The spring toggle of a hand-worked switch turns on a small crank, built from two side plates with two pins between them. Design the side plate; both are alike. Sizes are from the crank's axis.

- Turns freely through 112° on a 7 mm arbor.
- Holds two 5 mm hardened pins, opposite each other at radius 10, firmly and square without welding. Collars on the pins set the plates 2 mm apart.
- Each pin carries a spring strut between the plates: up to 405 N, shared by both plates. The strut's coil, 13.5 mm across, begins 8.5 mm from the pin's centre and must not be touched.
- Driving dogs push on the pins' outer ends, up to 500 N a pin, about 6 mm from the crank's middle plane; a jammed load pushes back as hard on the other ends.
- Room for each plate along the axis: 2.7 mm.
- Greased, indoors, 8,000 operations.
- Needed: 40,000 a year.

A flat plate with three holes is a blanking job, in DC01 strip with zinc plating. The worst load is a jam, which tries to tilt each pin with 500 × 12 = 6,000 N·mm. Both plates turn freely on the arbor, so a sideways push from the pins would only turn one against the other: each hole must hold its pin square by itself, against 3,000 N·mm. That is up to 6 × 3,000/(5 × 2.5²) = 576 MPa on the wall of the hole, and DC01 yields at 280 MPa or less. In DC01 the plate therefore fails this load by a factor of two: the holes give and the pins lean. Before it is made, the strip must change to 42CrMo4, hardened and tempered after blanking to about 320 HV. That yields above 800 MPa and can still be reamed and zinc plated; the plate's sizes stay.

Thickness is what holds the pins square, so I use 2.5 mm of the 2.7 mm of room. The pins are pressed in: their holes are reamed to 4.98 mm, since a pierced hole is neither round nor straight enough for a press fit. The arbor's hole is 7.1 mm and runs free.

The outline is a slot shape, 11 mm wide, with round ends about the pins. That leaves 3 mm of metal round each pin and ends 5.5 mm from its centre, 3 mm short of the coil. A 14.4 mm disc in the middle keeps 3.65 mm round the arbor, blended into the lobes by 3 mm radii.

CAD program (CadQuery, mm):

```python
"""Crank plate."""

import cadquery as cq

ARBOR_D = 7
CRANK_R = 10
CRANK_PLATE = 2.5
CRANK_LOBE = 11
CRANK_PIN = 5
DOG_HUB_D = 14.4

hub = cq.Workplane("XY").circle(DOG_HUB_D / 2).extrude(CRANK_PLATE)

plate = (
    cq.Workplane("XY")
    .slot2D(2 * CRANK_R + CRANK_LOBE, CRANK_LOBE)
    .extrude(CRANK_PLATE)
    .union(hub)
    .edges("|Z")
    .filter(lambda edge: abs(edge.Center().x) < CRANK_R - 1)
    .fillet(3)
)

result = (
    plate.faces(">Z")
    .workplane(origin=(0, 0, CRANK_PLATE))
    .hole(ARBOR_D + 0.1)
    .pushPoints([(-CRANK_R, 0), (CRANK_R, 0)])
    .hole(CRANK_PIN - 0.02)
)
```
